A clamp grips an upright 15 N converter, 76 to 89 mm across, between two jaws. The opposite jaw has one sleeved prong, 7.9 mm high, at mid-height. This one must steady the case against tipping, and let that prong pass when closed empty.

From the 4 mm pivot rivet and the mid-plane: the root swings in a slot 11 mm high that ends 21.5 to 29 mm out and stops a face 7 mm out at 38 degrees. The other jaw's hub, 12 mm across, lies 2.5 to 5.2 mm off the mid-plane. Between the hubs a spring, 7.4 mm across and 4.5 mm high, pushes outward with a 13 mm leg of 0.8 mm wire, 3.3 mm off the pivot.

A thumbscrew presses the outer face 20 mm out with 337 N; the case, centred 73 mm out, answers with 90 N.

Wiped with 70% ethanol. 1,000 a year.

Two prongs, 26.8 mm apart between centres, meet the case above and below the opposite prong, so it resists tipping. The 21.6 mm between them lets that prong through.

Each prong runs straight to 78 mm, then turns in by 42 degrees for 21 mm, so it touches the case in two places. An 89 mm case touches 17 mm (44.5 × tan 21°) past the corner, within the 20 mm tip.

The root is 10.4 mm high, 0.6 mm less than the slot. Its hub is 2.7 mm thick and sits at one side, which leaves 5 mm between the hubs for the spring.

The seat for the spring's leg thins the jaw to 3.3 mm. The pivot takes 337 - 90 × cos 36° = 264 N, so 14 mm out the bending stress is 264 × 14 / (10.4 × 3.3² / 6) = about 200 MPa. That is near the yield of cast 304, so the jaw is cast from wax in 17-4PH and aged.

CAD program (CadQuery, mm):

```python
"""Fork jaw."""

from math import cos, radians, sin, tan
import cadquery as cq

HEAD_FRONT = 21.5
PIVOT_HOLE = 4.1
JAW_IN = 1.6
JAW_OUT = 7
JAW_KNEE = 78
JAW_TIP = 21
JAW_BEND = 42
JAW_ROOT_T = 10.4
HUB_R, HUB_T, SEAT_L = 6, 2.7, 14
FORK_FROM = 39
FORK_R = 16
PRONG_T = 5.2
WIRE = 0.8
COIL_R = 3.3
KNEE_R = 7


def polar(r, angle):
    return cq.Vector(r * cos(radians(angle)), r * sin(radians(angle)))


def jaw_outline():
    """A jaw seen along its pivot: straight to the knee, then bent in."""
    y = (JAW_IN + JAW_OUT) / 2
    half = (JAW_OUT - JAW_IN) / 2
    tip = cq.Vector(JAW_KNEE, y) + polar(JAW_TIP, -JAW_BEND)
    across = polar(half, 90 - JAW_BEND)
    tip_out, tip_in = tip + across, tip - across
    centre = cq.Vector(JAW_KNEE - KNEE_R * tan(radians(JAW_BEND / 2)), y - KNEE_R)
    r_out, r_in = KNEE_R + half, KNEE_R - half
    bend_in = centre + polar(r_in, 90 - JAW_BEND)
    return (
        cq.Workplane("XY")
        .moveTo(0, JAW_IN)
        .lineTo(0, JAW_OUT)
        .lineTo(centre.x, JAW_OUT)
        .threePointArc(
            centre + polar(r_out, 90 - JAW_BEND / 2),
            centre + polar(r_out, 90 - JAW_BEND),
        )
        .lineTo(tip_out.x, tip_out.y)
        .lineTo(tip_in.x, tip_in.y)
        .lineTo(bend_in.x, bend_in.y)
        .threePointArc(
            centre + polar(r_in, 90 - JAW_BEND / 2),
            centre + polar(r_in, 90),
        )
        .close()
    )


def jaw(side_view, reamed):
    """A jaw along x with its back toward +y; its hub lies above the spring, the other jaw's below."""
    body = jaw_outline().extrude(FORK_R + 1, both=True).intersect(side_view)

    # room for the other hub, and the seat of the spring's leg
    seat = [(0, 0), (SEAT_L + 4, 0), (SEAT_L, COIL_R + WIRE / 2), (0, COIL_R + WIRE / 2)]
    room = (
        cq.Workplane("XY")
        .circle(HUB_R + 0.5)
        .extrude(JAW_ROOT_T / 2, both=True)
        .union(cq.Workplane("XY").polyline(seat).close().extrude(JAW_ROOT_T / 2, both=True))
        .union(cq.Workplane("XY").rect(2 * HUB_R, 3 * JAW_OUT).extrude(JAW_ROOT_T / 2, both=True))
    )
    body = body.cut(room)

    top = cq.Workplane("XY", origin=(0, 0, JAW_ROOT_T / 2))
    web = [
        (0, 0),
        (HUB_R, 0),
        (HUB_R + 2, COIL_R + WIRE / 2),
        (HUB_R + 2, JAW_OUT),
        (HUB_R, JAW_OUT),
        (0, HUB_R),
    ]
    hub = top.circle(HUB_R).extrude(-HUB_T).union(top.polyline(web).close().extrude(-HUB_T))
    body = body.union(hub)
    if reamed:
        body = body.cut(cq.Workplane("XY").circle(PIVOT_HOLE / 2).extrude(JAW_ROOT_T, both=True))
    return body


reamed = True

side_view = (
    cq.Workplane("XZ")
    .polyline([
        (0, -JAW_ROOT_T / 2),
        (HEAD_FRONT + 3, -JAW_ROOT_T / 2),
        (FORK_FROM + 3, -4),
        (FORK_FROM + 3, 4),
        (HEAD_FRONT + 3, JAW_ROOT_T / 2),
        (0, JAW_ROOT_T / 2),
    ])
    .close()
    .extrude(30, both=True)
    .union(
        cq.Workplane("XZ")
        .center(FORK_FROM + 50, 0)
        .slot2D(100, 2 * FORK_R)
        .extrude(30, both=True)
    )
    .cut(
        cq.Workplane("XZ")
        .center(FORK_FROM + 50, 0)
        .slot2D(100 - 2 * PRONG_T, 2 * (FORK_R - PRONG_T))
        .extrude(30, both=True)
    )
    .edges("|Y")
    .filter(lambda e: abs(e.Center().x - FORK_FROM) < 2 and abs(e.Center().z) > 1)
    .fillet(3)
)

result = jaw(side_view, reamed)
```
